You have the tube of a single-use 4 ml cryotube, 3,000,000 a year. Heights run down from the rim's top, angles from level.

The closed cap sinks the rim 0.2 mm into a flat gasket 1 mm thick, backed from Ø10.9 to Ø11.8. Its Ø10.5 collar ends at 1.9, then a 30° cone leads to a Ø9.5 plug ending at 7.8, where a 0.5 mm chamfer at 45° trims plug and thread alike. The collar must land after 0.1 more travel. The plug's single right-hand thread is Ø10.4, pitch 3, crest 0.6 wide, flanks 15° above and 45° below; its upper crest edge crosses the front at 5.0.

The cap pulls or pushes with 170 N. Rack holes are 12.7; length at most 77. Centrifuge adapters are round-bottomed and bored to fit.

Hold 4 ml under the plug and mark 1 to 3.5 ml by 0.1, left of the front barcode. Service: −196 °C in nitrogen vapour to 121 °C, 95 kPa; 121 °C is for 20 minutes only, with the cap loose. Our cores release undercuts up to 0.35 deep.

The level must be seen and the tube must take 121 °C, so it is clear medical PP, injection moulded with an unscrewing core.

The outside is Ø12.6 at the rim, tapering to a dome of 6 mm radius that suits the adapter. With a 1.4 mm wall at the dome and 68.2 mm of length, 4.07 ml fits under the plug. The bore tapers from Ø9.8 to Ø9.2 and is never wider than the Ø9.9 neck, so the core can leave.

The groove is Ø10.6: 0.2 of play on the cap's crest, and just 0.35 deep. It opens into the mouth to let the threaded core out.

A flat-topped bead, Ø11.0 to Ø11.8, puts the seal where the gasket is backed. The Ø10.7 mouth centres the collar, and a 30° seat stops it 0.1 mm past home.

Ticks follow the bore's true volumes. They are round and 0.08 deep, so they need no slide.

The model, in CadQuery:

```python
"""Tube. z = 0 is the dome's lowest point, the rim's top is at TUBE_H, and the front is -y.

THREAD_FRONT, GROOVE_END and COLLAR_L count from the gasket's free face, which lies SQUEEZE below the rim's top.
"""

import math
import cadquery as cq

TUBE_D, TUBE_H, DOME_R = 12.6, 68.2, 6.0
WALL = 1.4  # leaves 4 ml under the plug
LAND_D, BEAD_FOOT_D, BEAD_H = 11.8, 12.0, 0.25  # the rim seals on a flat-topped bead
LEAD_IN_D, LEAD_IN_H = 11.0, 0.5
MOUTH_D = 10.7  # 0.2 of play on the cap's collar
NECK_D, NECK_DEPTH = 9.9, 9.0  # the thread's crest
BORE_D, BORE_BLEND = 9.8, 0.3  # the bore's top is narrower than the neck, so the core unscrews
SEAT_ANGLE, OVERTRAVEL = 30, 0.1  # hard stop: the collar lands on this seat at 30% of squeeze
PITCH = 3.0
THREAD_FRONT = -4.8  # upper edge of the cap's crest at the front, from the gasket's face
CREST_D, ROOT_D, CREST_W = 10.4, 9.5, 0.6
LOAD_FLANK, BACK_FLANK = 15, 45  # the flatter flank locks sideways and doesn't wedge the neck open
GROOVE_END = -7.4  # the tube's groove runs from the mouth down to here
GROOVE_TURNS = 2.5
ROOT_BLEND = 0.1  # eases the corner at the foot of the ridge
CREST_PLAY, FLANK_PLAY, BACKLASH = 0.2, 0.02, 0.15
FIRST_MARK, LAST_MARK, MARK_STEP, LONG_STEP = 1000, 3500, 100, 500
TICK_R, TICK_DEPTH = 0.3, 0.08  # round and shallow: no sharp notch, and no slide in the mould
TICK_FRONT = 188  # degrees round from +x
TICK_SHORT, TICK_LONG = 24, 40  # degrees
COLLAR_D, COLLAR_L = 10.5, 1.7  # centres the cap in the mouth
DRAFT = 0.5
SQUEEZE = 0.2
CAP_Z = TUBE_H - SQUEEZE
LEDGE_Z = TUBE_H - BEAD_H
BORE_TOP = TUBE_H - NECK_DEPTH
SEAT_Z = CAP_Z - COLLAR_L - OVERTRAVEL
GROOVE_D = CREST_D + CREST_PLAY


def slope(from_d, to_d, angle):
    """Height that a cone at this angle to the level gains between two diameters."""
    return (from_d - to_d) / 2 * math.tan(math.radians(angle))


def outer_r(z):
    return DOME_R + (TUBE_D / 2 - DOME_R) * (z - DOME_R) / (LEDGE_Z - DOME_R)


def level(microlitres):
    """Height of that filling, in the dome and the tapered bore above it."""
    r = DOME_R - WALL
    taper = (BORE_D / 2 - r) / (BORE_TOP - DOME_R)
    surface_r = (r**3 + taper * (3 * microlitres / math.pi - 2 * r**3)) ** (1 / 3)
    return DOME_R + (surface_r - r) / taper


def thread(outer_d, bottom, turns, above=0, below=0):
    """Half turns of the cap's ridge, rising from height bottom; with play above and below, of the tube's groove."""
    blend_d, foot_d = ROOT_D + 2 * ROOT_BLEND, ROOT_D - 2 * ROOT_BLEND
    upper = [(d / 2, above + slope(CREST_D, d, LOAD_FLANK)) for d in (outer_d, blend_d)]
    blend = (foot_d / 2, upper[1][1] + 2 * ROOT_BLEND)
    lower = [(d / 2, -CREST_W - below - slope(CREST_D, d, BACK_FLANK)) for d in (foot_d, outer_d)]
    helix = cq.Wire.makeHelix(PITCH, PITCH / 2, ROOT_D / 2)
    half_turn = cq.Workplane("XZ").polyline([*upper, blend, *lower]).close().sweep(helix, isFrenet=True).val()
    heights = [bottom + k * PITCH / 2 for k in range(round(2 * turns))]
    return [
        half_turn.moved(cq.Location((0, 0, z), (0, 0, 1), 360 * (z - THREAD_FRONT) / PITCH - 90)) for z in heights
    ]


mouth_lean = (TUBE_H - LEAD_IN_H - SEAT_Z) * math.tan(math.radians(DRAFT))
bore_r = DOME_R - WALL
diagonal = math.sqrt(0.5)
tube = (
    cq.Workplane("XZ")
    .moveTo(0, 0)
    .threePointArc((DOME_R * diagonal, DOME_R - DOME_R * diagonal), (DOME_R, DOME_R))
    .polyline(
        [
            (TUBE_D / 2, LEDGE_Z),
            (BEAD_FOOT_D / 2, LEDGE_Z),
            (LAND_D / 2, TUBE_H),
            (LEAD_IN_D / 2, TUBE_H),
            (MOUTH_D / 2 + mouth_lean, TUBE_H - LEAD_IN_H),
            (MOUTH_D / 2, SEAT_Z - slope(COLLAR_D, MOUTH_D, SEAT_ANGLE)),
            (NECK_D / 2, SEAT_Z - slope(COLLAR_D, NECK_D, SEAT_ANGLE)),
            (NECK_D / 2, BORE_TOP + BORE_BLEND),
            (BORE_D / 2, BORE_TOP),
            (bore_r, DOME_R),
        ],
        includeCurrent=True,
    )
    .threePointArc((bore_r * diagonal, DOME_R - bore_r * diagonal), (0, WALL))
    .close()
    .revolve(360, (0, 0, 0), (0, 1, 0))
)
groove = cq.Workplane().newObject(thread(GROOVE_D, GROOVE_END, GROOVE_TURNS, FLANK_PLAY, BACKLASH))
tube = tube.cut(groove.translate((0, 0, CAP_Z)))

for mark in range(FIRST_MARK, LAST_MARK + 1, MARK_STEP):
    z = level(mark)
    tick = (
        cq.Workplane("XZ")
        .moveTo(outer_r(z) - TICK_DEPTH + TICK_R, z)
        .circle(TICK_R)
        .revolve(TICK_SHORT if mark % LONG_STEP else TICK_LONG, (0, 0, 0), (0, -1, 0))
        .rotate((0, 0, 0), (0, 0, 1), TICK_FRONT)
    )
    tube = tube.cut(tick)

result = tube
```
